- Holds the bristles of a robot vacuum's side brush, which flicks dirt from walls toward the suction mouth.
- Datum: the floor, on the brush's axis.
- Bristles: bought straight nylon bundles, 3.2 across and 69 long, three to a brush. Their tips must press on the floor and reach at least 70 mm from the axis.
- Drive: a shaft end 4.2 square, z 7.6 to 13.4, with a 1.75 hole up its centre.
- Above: the robot's underside, which slopes from z 11 to 16 across a round opening of 14.4 for the drive. A felt seal's lower face lies at z 13.0.
- About 140 rpm; 0.1 N m if it jams. It strikes chair legs and skirting all day.
- The owner changes it with a screwdriver, from below.
- 200,000 a year.

A rigid hub would pass every blow from a chair leg to the bristle roots, so I choose TPU. It is injected round the three bundles as they lie in the mould, which grips each over about 10 mm without glue or staples.

Three arms, 120° apart, reach 20 mm out and point 10° down. Left straight, the tips would end more than 5 mm below the floor; the floor bends them up, and that is their pressure. The arms themselves stay about 2.3 mm clear. They taper from 5.4 to 5 mm across, leaving 0.9 mm of TPU round the bundle at the tip.

The body is 17.2 mm across and narrows to 9.4 mm at its top, to clear the edge of the opening, ending 0.1 mm below the felt. Its socket is 4.3 mm square at the floor and widens upward for draft. A 5.4 mm recess underneath sinks the head of one 2.2 mm screw.

The part in build123d (millimetres):

```python
"""Brush hub."""

import math
from functools import cache
from build123d import *

LEAN = math.tan(math.radians(0.6))  # draft of hidden walls, ribs and bosses
SMALL_CLEAR = 2.4
TUFTS = 3
BRUSH_ARM_Z, BRUSH_ARM_R, HUB_R, TUFT_D, TUFT_ROOT = 6.8, 20, 8.6, 3.2, 10
BRUSH_RAKE = 10  # the arms point down, and the floor bends the tips up by 7
SQUARE = 4.2  # side of the shaft's square end


def polar(r, angle, x=0, y=0):
    return x + r * math.cos(math.radians(angle)), y + r * math.sin(math.radians(angle))


def block(x0, x1, y0, y1, z0, z1, lean=0):
    """A box, true to its sizes at z0, narrowing by lean toward z1."""
    (x0, x1), (y0, y1), d = sorted((x0, x1)), sorted((y0, y1)), lean * abs(z1 - z0)
    if not lean:
        return Solid.make_box(x1 - x0, y1 - y0, abs(z1 - z0), Plane((x0, y0, min(z0, z1))))
    low, high = [(x0, y0, z0), (x1, y0, z0), (x1, y1, z0), (x0, y1, z0)], [(x0 + d, y0 + d, z1), (x1 - d, y0 + d, z1), (x1 - d, y1 - d, z1), (x0 + d, y1 - d, z1)]
    faces = [Face(Wire.make_polygon(p)) for p in (low, high, *([low[k - 1], low[k], high[k], high[k - 1]] for k in range(4)))]
    return Solid(Shell(faces)).fix()


def cone(at, d, z0, z1, lean=LEAN):
    """A drafted boss or bore, d across at z0, narrowing by lean toward z1."""
    plane, high = Plane((*at, z0), x_dir=(1, 0, 0), z_dir=(0, 0, z1 - z0)), abs(z1 - z0)
    return Solid.make_cone(d / 2, d / 2 - lean * high, high, plane) if lean else Solid.make_cylinder(d / 2, high, plane)


def rod(at, d, z0, z1):
    return cone(at, d, z0, z1, 0)


def bar(a, b, d):
    way = Vector(b) - Vector(a)
    return Solid.make_cylinder(d / 2, way.length, Plane(a, z_dir=way))


def section(points):
    """A face in the XY plane through points (u, v), or (u, v, corner radius)."""
    face = Face(Wire.make_polygon([(u, v, 0) for u, v, *_ in points]))
    for u, v, r in (p for p in points if len(p) > 2):
        face = face.fillet_2d(r, [face.vertices().sort_by_distance((u, v, 0))[0]])
    return face


def ring(profile, start=0, end=360, at=(0, 0)):
    """A profile of (radius, z) points revolved about an upright axis."""
    return Location((*at, 0), start) * Solid.revolve(Plane.XZ * section(profile), end - start, Axis.Z)


def raked(r, angle=0):
    """A point on the axis of an arm, and of its bundle before the floor bends it."""
    return (*polar(r, angle), BRUSH_ARM_Z - (r - HUB_R) * math.tan(math.radians(BRUSH_RAKE)))


TUFT_ANGLES = range(0, 360, 360 // TUFTS)


@cache
def make_brush_hub():
    low, z = 3.6, BRUSH_ARM_Z
    with BuildPart() as hub:
        add(ring([(0, low), (HUB_R - 0.6, low, 1), (HUB_R, z), (HUB_R - 0.3, z + 2.5), (4.8, z + 5), (4.7, z + 6.1), (0, z + 6.1)]))
        for root, tip in ((Vector(raked(6, a)), Vector(raked(BRUSH_ARM_R, a))) for a in TUFT_ANGLES):
            add(Solid.make_cone(2.7, 2.5, (tip - root).length, Plane(root, z_dir=tip - root)))
        add([bar(raked(TUFT_ROOT, a), raked(BRUSH_ARM_R + 1, a), TUFT_D) for a in TUFT_ANGLES], mode=Mode.SUBTRACT)
        half = SQUARE / 2 + 0.05
        add([block(-half, half, -half, half, z + 0.8, z + 7, -LEAN), rod((0, 0), SMALL_CLEAR, low, z + 1), rod((0, 0), 5.4, low, z - 1)], mode=Mode.SUBTRACT)
    return hub.part


result = make_brush_hub()
```
